- The face to which a welding robot's tools are bolted: ISO 9409-1-40-4-M6. That means 50 mm across, a 25 mm centring recess, four M6 on a 40 mm circle and a 6 mm dowel hole on it.
- Datum: the gearbox's output face is z 0; the tool face must be at z 14.
- Gearbox side: output 48 mm across, with a 26 mm recess 2 mm deep, six M4 threads on a 17 mm circle, and a 4 mm dowel 19 mm from the axis.
- The tool's spigot goes 4 mm into the centring recess.
- Peak torque about the axis 33 N·m; tool 6 kg.
- A gauge pin, 4 mm, must enter the rim at z 7, opposite the tool's dowel hole and a quarter turn from the gearbox dowel.
- Tools are changed often.
- 500 a year.

Nearly everything here is round, and threads that are used often want steel. So it is turned from C45, then drilled, tapped and reamed, and blackened.

The free choice is the depth of the centring recess, because the M4 heads must hide in it. At 9 mm deep its floor is at z 5, the heads end at z 9 and the tool's spigot stops at z 10, which leaves 1 mm. On the 17 mm circle the 7 mm heads just fit inside the 25 mm recess.

Six M4 at about 6 kN each, with friction of 0.15 at 13 mm radius, where the output face begins, hold 70 N·m against the peak of 33. The dowel therefore only clocks the flange.

The M6 threads run through the full 14 mm. A 1.8 mm spigot behind centres the part in the gearbox. At 2 mm it would be just as long as the recess is deep, and could touch bottom before the flange seats on the output face. The missing 0.2 mm keeps it clear.

The part in CadQuery (millimetres):

```python
"""Tool flange. z = 0 is the wrist's centre: the gearbox's output face lies at z = 86 and the tool face at z = 100."""

import math
import cadquery as cq

M4_CLEAR = 4.5  # ISO 4762 screws and their holes
LEAD_IN = 0.5
SLIP = 0.04
DRILL_POINT = 140


def reamed(way, point, d, depth):
    core, full = d - 0.2, depth + 1
    tip = full + core / 2 / math.tan(math.radians(DRILL_POINT / 2))
    tool = (
        cq.Workplane("XZ")
        .polyline([(0, 0), (d / 2, 0), (d / 2, -depth), (core / 2, -depth), (core / 2, -full), (0, -tip)])
        .close()
        .revolve(360, (0, 0), (0, 1))
    )
    place = cq.Plane(origin=point, xDir=(1, 0, 0), normal=way)  # way: out of the work
    return cq.Workplane(obj=tool.val().moved(place.location))


WRIST = 100
J6_OUT = 86
J6_ZERO = (0, -25, 93)  # in housing and flange, for a gauge with two pins
FLANGE_D, FLANGE_RECESS, FLANGE_CIRCLE, FLANGE_FLOOR, FLANGE_PILOT = 50, 25, 40, 91, 26  # ISO 9409-1-40-4-M6
FLANGE_BACK = J6_OUT - 1.8  # end of the spigot, 0.2 clear of the floor of the gearbox's recess
SPIGOT_R = (FLANGE_PILOT - SLIP / 2 * 1) / 2

TOOL_FLANGE = [
    (SPIGOT_R - LEAD_IN, FLANGE_BACK),
    (SPIGOT_R, FLANGE_BACK + LEAD_IN),
    (SPIGOT_R, J6_OUT),
    (FLANGE_D / 2 - LEAD_IN, J6_OUT),
    (FLANGE_D / 2, J6_OUT + LEAD_IN),
    (FLANGE_D / 2, WRIST - LEAD_IN),
    (FLANGE_D / 2 - LEAD_IN, WRIST),
    (FLANGE_RECESS / 2 + LEAD_IN, WRIST),
    (FLANGE_RECESS / 2, WRIST - LEAD_IN),
    (FLANGE_RECESS / 2, FLANGE_FLOOR),
    (3, FLANGE_FLOOR),
    (3, FLANGE_BACK),
]
FLANGE_HOLES = (
    cq.Workplane("XY", origin=(0, 0, FLANGE_FLOOR))
    .polarArray(17 / 2, 0, 360, 6)
    .circle(M4_CLEAR / 2)
    .extrude(FLANGE_BACK - FLANGE_FLOOR)
)
FLANGE_TAPS = (
    cq.Workplane("XY", origin=(0, 0, WRIST))
    .polarArray(FLANGE_CIRCLE / 2, 45, 360, 4)
    .circle(6 / 2)
    .extrude(J6_OUT - WRIST)
)
FLANGE_DOWEL = reamed((0, 0, 1), (0, FLANGE_CIRCLE / 2, WRIST), 6, 7)
FLANGE_BACK_DOWEL = reamed((0, 0, -1), (19, 0, J6_OUT), 4, 7)

result = (
    cq.Workplane("XZ")
    .polyline(TOOL_FLANGE)
    .close()
    .revolve(360, (0, 0), (0, 1))
    .cut(FLANGE_HOLES)
    .cut(FLANGE_TAPS)
    .cut(FLANGE_DOWEL)
    .cut(FLANGE_BACK_DOWEL)
    .cut(reamed((0, -1, 0), J6_ZERO, 4, 5))
)
```
